This plate closes each end of a sheet folder's clamping beam and passes the clamp's pull into it. Places are (rearward, upward) from the fold axis, in mm.

- Beam, which ends at the plate's inner face: a floor from 100 to 212 with its underside at 38; a back with its outer face at 218, up to 170; a sloping front plate from (102, 48) to the back's top.
- Link pivot: a 20 mm shank at (58, 58), with a nut inside. The link pulls down with 9.2 kN, 30 mm outboard of the plate's outer face.
- A sprung plunger, 16 mm in diameter, pushes up at 38 high, 140 back, with up to 880 N, and slides there.
- A hexagonal sleeve, 27 across flats, is fixed below from 174 rearward; its top flat is at 38.
- A hinge eye of 25 mm radius turns about the fold axis.
- The outer faces set the beam's length; both pivots must line up.
- 600 a year.

The pivot lies 42 mm in front of the beam's floor, so the plate is a short arm there, and the overhung link twists it. In a 12 mm plate the twist is 9.2 kN × 36 mm = 331 N m. Just behind the pivot hole the plate is about 60 mm high, which gives some 130 MPa of shear, or 230 MPa equivalent. Mild steel would be at its yield, so the plate is S355.

The outline follows the loads. A straight lower edge at 38 mm serves the floor, the plunger and the sleeve. The top slopes from 76 mm at the front to 177 mm at the rear, and stays outside the sloping front plate and the back to leave a ledge for weld. The front edge, at 33 mm, clears the hinge eye. Corners are rounded by 2 mm.

The outline is laser cut from thicker plate. Welding moves it, so the outer face is milled and the 20 mm hole bored in line with its partner's on the finished beam.

CAD program (CadQuery, mm):

```python
"""End plate. Its outer face and the hole for the link pivot, an eccentric, are machined on the welded beam."""

import cadquery as cq

CORNER_R = 2  # of pieces cut from plate
END_PLATE_T = 12
BEAM_BOTTOM_H = 38
END_PLATE_OUTLINE = [(33, BEAM_BOTTOM_H), (221, BEAM_BOTTOM_H), (221, 177), (205, 177), (33, 76)]
ECCENTRIC_STEM = (58, 58)
ECCENTRIC_THREAD = 20

plate = (
    cq.Workplane("YZ")
    .polyline(END_PLATE_OUTLINE)
    .close()
    .extrude(END_PLATE_T / 2, both=True)
    .edges("|X")
    .fillet(CORNER_R)
)

stem_hole = (
    cq.Workplane("YZ")
    .moveTo(*ECCENTRIC_STEM)
    .circle(ECCENTRIC_THREAD / 2)
    .extrude(END_PLATE_T, both=True)
)

result = plate.cut(stem_hole)
```
